Six glass ports on each instrument take hoses for water, vacuum or solvent, which makes 18,000 of these connectors a year. The hose has a bore of 7 to 8 mm and is pushed on by hand; water comes at 1 bar.

Heights are from the rim of the glass neck, whose bore is 8 mm. A gasket lies on the rim, 12.2 mm outside and 6.2 mm inside, squeezed to 1.7 mm. A screw cap holds the connector down: its inner face is at 3.7 mm, the hole in it is 9 mm, and its thread leaves 12.3 mm free. The cap has to go on from the hose end. Acetone and ethanol pass through some of the ports, as liquid or vapour.

The cap sets the shape. A flange 12 mm across passes its thread and can't pass its 9 mm hole; just under 2 mm thick, it fills the space between gasket and cap. Everything above stays below 9 mm so that the cap slips over it.

Four crests of 8.6 mm on a 7.2 mm root stretch the hose. Their long slopes face the hose's end for pushing on, and their steep sides resist pulling off. Below the flange a 6.4 mm spigot grips the gasket's 6.2 mm hole, so the two go on together.

Polypropylene stands the solvents and is cheap at 18,000 a year. The mould parts along the connector, since the crests would lock in a tool that opened endwise. A pin forms the bore, which tapers from 5 to 4.3 mm so that the pin draws out.

The part in OpenSCAD (millimetres):

```openscad
// Hose barb. For hose of 7 to 8 mm bore; its flange and gasket pass the crests of GL14, 12.3.

$fn = 96;

WALL = 2.5;
GASKET_GAP = 1.7;
CAP_TOP = 6.2;

bottom = -2;
top = 32;
bore = 5;           // at the top; it narrows on its way down
bore_draft = 0.6;

crests = [for (z = [13, 18, 23, 28]) each [[3.6, z], [4.3, z + 0.4], [4.3, z + 1]]];

module barb() {
    rotate_extrude()
        polygon([
            [bore / 2 - (top - bottom) * tan(bore_draft), bottom],
            [2.9, bottom],
            [3.2, -1.6],
            [3.2, GASKET_GAP - 0.05],
            [6, GASKET_GAP + 0.05],
            [6, CAP_TOP - WALL],
            [4.2, CAP_TOP - WALL],
            [4.2, 9],
            each crests,
            [3.3, top],
            [bore / 2, top]
        ]);
}

barb();
```
